Inside a blind motor's gearbox, one gear passes the drive between two others without changing the speed of the next one. That gear is yours.

It turns on a fixed, hardened 3 mm pin, supported at both ends by bosses 5 mm across whose faces are 4.4 mm apart. From the pin's axis, the driven gear lies 14.4 mm away and has 24 teeth. The driving gear lies 12.3 mm away, 83° round from the first, and has 17 teeth. Both are module 0.6 with a 20° pressure angle and cover at least the middle 4 mm between the bosses.

Each mesh carries 115 N in use and 158 N when the blind jams, in both directions, at up to 94 rpm. There is grease at assembly and none later. Yearly need: 50,000.

A gear between two others leaves the speed of the next one alone, whatever its own number of teeth. The centre distances set that number: 2 x 14.4 / 0.6 - 24 = 24, and 2 x 12.3 / 0.6 - 17 = 24 too. The gear is 4 mm wide and has 0.2 mm of end play on each side.

At the jam load a tooth bends at 158 / (4 x 0.6 x 0.34) = 194 MPa, first one way and then the other on every turn. That calls for hardened steel. Pressing, sintering and sizing give the teeth and the bore without cutting.

With the meshes 83° apart, their forces can add up on the pin to 1.87 x 158 = 295 N. The 3.1 mm bore bears over 3.4 mm between its chamfers, so the pressure is 295 / (3 x 3.4) = 29 MPa. At this low speed the steel can run directly on the pin. Its pores are soaked in oil, since nobody will grease it again.

A shallow recess in each face, 0.5 mm deep, leaves hub and teeth at full width.

The model, in FreeCAD:

```python
"""Lower idler."""

from math import acos, cos, pi, radians, sin, tan
import FreeCAD as App
import Part
from FreeCAD import Vector

LEAD_IN = 0.3
MODULE, PRESSURE_ANGLE, BACKLASH = 0.6, 20, 0.08
IDLER_TEETH = 24
LOWER_Y = (23.5, 27.5)
IDLER_DISH = (6.2, 11.4, 0.5)
PIN_D = 3
PIN_PLAY = 0.1
PIN_BORE = PIN_D + PIN_PLAY


def gear_outline(teeth, shift=0, module=MODULE):
    """Involute teeth with rounded roots, the first on +x; each is thinner by half the backlash."""
    angle, pitch, thin = radians(PRESSURE_ANGLE), module * teeth / 2, BACKLASH / 2
    base, tip, root = pitch * cos(angle), pitch + module * (1 + shift), pitch - module * (1.25 - shift)
    start = max(base, root + 0.22 * module)

    def half(r):
        roll = acos(min(base / r, 1))
        return (pi / 2 + 2 * shift * tan(angle)) / teeth - thin / (2 * pitch) + tan(angle) - angle - tan(roll) + roll

    def at(r, a):
        return Vector(r * cos(a), r * sin(a), 0)

    def spline(points):
        curve = Part.BSplineCurve()
        curve.interpolate(points)
        return curve.toShape()

    radii = [start + (tip - start) * (k / 4) ** 1.5 for k in range(5)]
    edges = []
    for k in range(teeth):
        middle, gap = 2 * pi * k / teeth, pi / teeth
        edges += [
            spline([at(r, middle - half(r)) for r in radii]),
            Part.Arc(at(tip, middle - half(tip)), at(tip, middle), at(tip, middle + half(tip))).toShape(),
            spline([at(r, middle + half(r)) for r in radii[::-1]]),
            Part.Arc(at(start, middle + half(start)), at(root, middle + gap), at(start, middle + 2 * gap - half(start))).toShape(),
        ]
    return Part.Face(Part.Wire(edges))


def dishes(width, hub, rim, depth):
    """The recess between hub and rim in both faces of a gear."""
    slope = depth * tan(radians(12))
    rings = []
    for face, way in ((0, 1), (width, -1)):
        base, axis = Vector(0, 0, face), Vector(0, 0, way)
        outer = Part.makeCone(rim / 2, rim / 2 - slope, depth, base, axis)
        inner = Part.makeCone(hub / 2, hub / 2 + slope, depth, base, axis)
        rings.append(outer.cut(inner))
    return rings


teeth = IDLER_TEETH
width = LOWER_Y[1] - LOWER_Y[0]
hole = PIN_BORE
shift = 0
dish = IDLER_DISH

gear = gear_outline(teeth, shift).extrude(Vector(0, 0, width))
for ring in dishes(width, *dish):
    gear = gear.cut(ring)
gear = gear.cut(Part.makeCylinder(hole / 2, width))
rims = [e for e in gear.Edges if isinstance(e.Curve, Part.Circle) and abs(e.Curve.Radius - hole / 2) < 0.001]
gear = gear.makeChamfer(LEAD_IN, rims)

result = gear
Part.show(result)
```
